The panels of our chemical cabinet need a support strip along the front, rear and top openings of its welded mild-steel tube frame. One design has to serve six places, so we need 240 a year.

Measure from the rail's face and from the strip's middle:
- Frame members at both ends stand 1,100 mm apart.
- Panels are 12 mm thick, start 2 mm from the rail and finish flush with the frame. Only the front one stands on its lower rail, and ends 4 mm below the upper.
- At the rear, M4 x 16 panel screws come 20 mm from the rail, at 150 and 450 mm to either side.
- A cover switch takes two M4 screws on the same line, at 450 and 472 mm on one side.
- At the front, panel and seal use up 18 of the rail's 25 mm depth. The tube's corners are rounded to 4 mm.

The worst load is the rear panel with its control box, about 30 kg on 14 screws, or 21 N each. Acid vapour reaches the inside.

One design for six places calls for a plain strip with every thread that any of them needs. I saw it from 30 mm flat bar in S235, which welds straight to the frame and is powder coated with it against the vapour. Powder would jam an M4 thread, so the threads that take screws are plugged during coating, and their bare steel gets PFPE grease when the screws go in. The empty ones are coated over.

The bar is 4 mm thick for two reasons. An M4 x 16 screw has 4 mm left after a 12 mm panel, so all of that length finds thread. At the front only 7 mm of the rail's depth is free, and 4 mm leaves 3 mm there for the weld. Those 3 mm lie on the tube's rounded corner, which has fallen away by 1.4 mm at 2 mm from the strip, so only a small fillet with a throat of about 1 mm fits. That is enough with 50 mm of weld at each thread. A push on the strip bends so thin a weld: even 21 N on the screw line, 20 mm from the rail, gives 21 x 20 / (50 x 1² / 6) = 50 MPa, and 100 MPa is allowed.

Five M4 threads lie 20 mm from the rail: four for the panel, and a fifth at 472 mm that makes a pair with its neighbour for the switch. The 30 mm width leaves 10 mm of steel beyond the screw line.

Strength is no issue: 21 N on a thread 4 mm across and 4 mm long bears with 21 / 16 = 1.3 MPa.

The strip is 1,098 mm long, which leaves 1 mm at each end. At 1,100 mm it would fill the whole gap between the frame members, and a saw cut or a frame that is a few tenths out would keep it from going in. The threads are set out from the middle, so the strip is centred in the gap before it is welded. Pushed against one frame member, it would put every thread 1 mm off.

The model, in build123d:

```python
"""Long ledge."""

from build123d import *

WIDTH = 1200
FACE = 50
OPEN_W = WIDTH - 2 * FACE
END_PLAY = 1  # at each end, so that the strip goes in between the frame members
LEDGE_W, LEDGE_T, LEDGE_HOLE, LEDGE_THREAD = 30, 4, 20, 4
LONG_HOLES = (-450, -150, 150, 450)
SIDE_HOLES = (-400, -135, 135, 400)
SHEET = 12
COVER_SWITCH_PITCH = 22


def block(x0, x1, y0, y1, z0, z1, mode=Mode.ADD):
    with Locations((x0, y0, z0)):
        Box(x1 - x0, y1 - y0, z1 - z0, align=Align.MIN, mode=mode)


def holes(d, spots, top=SHEET, depth=None):
    """Holes from the face z = top downward, as far as z = 0 if no depth is given."""
    with Locations(*[(x, y, top) for x, y in spots]):
        Cylinder(d / 2, depth or top, align=(Align.CENTER, Align.CENTER, Align.MAX), mode=Mode.SUBTRACT)


LONG_STATIONS, SIDE_STATIONS = ((*stations, stations[-1] + COVER_SWITCH_PITCH) for stations in (LONG_HOLES, SIDE_HOLES))
length = OPEN_W - 2 * END_PLAY
stations = LONG_STATIONS

with BuildPart() as piece:
    block(-length / 2, length / 2, 0, LEDGE_W, 0, LEDGE_T)
    holes(LEDGE_THREAD, [(s, LEDGE_HOLE) for s in stations], LEDGE_T)

result = piece.part
```
